Two lubricant outlets in a steel block meet at an upright hole, and this part keeps them apart while closing the hole to the outside. Depths run from the top face: a 7.5 mm pocket to 3.6 mm, an M5 x 0.5 thread to 9.4 mm, a 4.5 mm bore to 11.4 mm, and there the sharp edge of a 2.5 mm throat. One outlet enters through a 2 mm passage centred at 9.5 mm, the other through the throat. Either may reach 300 bar while the other is free; a fitter must be able to remove the part from above with a screwdriver, an O-ring of 6 mm bore and 1 mm cord is available for the pocket, and 12,000 are wanted yearly.

Two seals are needed, but only one end can seat firmly. I let the tip seat: a 45° cone on a 3.4 mm stem meets the throat's edge, and the head's underside then hangs 0.3 mm above the pocket floor. The O-ring seals against the pocket's wall, so this gap does no harm. Its groove, 6 mm across and 1.3 mm wide, leaves a 0.75 mm gap, a 25% squeeze.

The stem reaches 8.45 mm below the head. It is slimmer than the 4.5 mm bore, so lubricant from the upper passage can flow round it.

At 300 bar the pocket's 44 mm² push the screw up with 1.3 kN, which the thread holds. The 4.3 mm neck carries only the push on the 30 mm² of head around it, 0.89 kN, at 61 N/mm², within reach of free-cutting brass, which also beds onto the steel edge. The screw is turned with cone, thread and groove in one chucking so that they run true, then slotted 1.2 mm wide. Tightness across the cone is to be tested.

CAD program (build123d, mm):

```python
"""Selector screw. z = 0 is the head's underside, 3.3 mm below the block's top face; z points up, out of the hole."""

from build123d import *

EDGE = 0.3
SEL_HEAD_D = 7.45
SEL_PROUD = 0.5
SLOT_W = 1.2
SEL_HEAD_H, SLOT_DEPTH, SEL_COLLAR, SEL_COLLAR_H, SEL_GROOVE, SEL_GROOVE_W = 3.8, 0.9, 7.2, 0.6, 6, 1.3  # for an O-ring 6 x 1
SEL_D = 5
SEL_L = 5
SEL_END = 0.25
SEL_NECK, SEL_NECK_L = 4.3, 1
SEAT_DEPTH = 11.4
STEM_D, STEM_CONE, THROAT_D = 3.4, 0.8, 2.5
SEL_SINK = SEL_HEAD_H - SEL_PROUD
STEM_L = SEAT_DEPTH - SEL_SINK + STEM_CONE - (STEM_D - THROAT_D) / 2
UP = (Align.CENTER, Align.CENTER, Align.MIN)
DOWN = (Align.CENTER, Align.CENTER, Align.MAX)


def make_joining_screw():
    with BuildPart() as part:
        Cylinder(SEL_COLLAR / 2, SEL_COLLAR_H, align=UP)
        Cylinder(SEL_GROOVE / 2, SEL_HEAD_H, align=UP)
        with Locations((0, 0, SEL_HEAD_H)):
            Cylinder(SEL_HEAD_D / 2, SEL_HEAD_H - SEL_COLLAR_H - SEL_GROOVE_W, align=DOWN)
            chamfer(part.edges().sort_by(Axis.Z)[-1], EDGE)
            Box(2 * SEL_HEAD_D, SLOT_W, SLOT_DEPTH, align=DOWN, mode=Mode.SUBTRACT)
        Cylinder(SEL_NECK / 2, SEL_NECK_L, align=DOWN)
        with Locations((0, 0, -SEL_NECK_L)):
            Cylinder(SEL_D / 2, SEL_L - SEL_NECK_L, align=DOWN)
        chamfer(part.edges().sort_by(Axis.Z)[0], SEL_END)
    return part.part


with BuildPart() as part:
    add(make_joining_screw())
    Cylinder(STEM_D / 2, STEM_L, align=DOWN)
    chamfer(part.edges().sort_by(Axis.Z)[0], STEM_CONE)

result = part.part
```
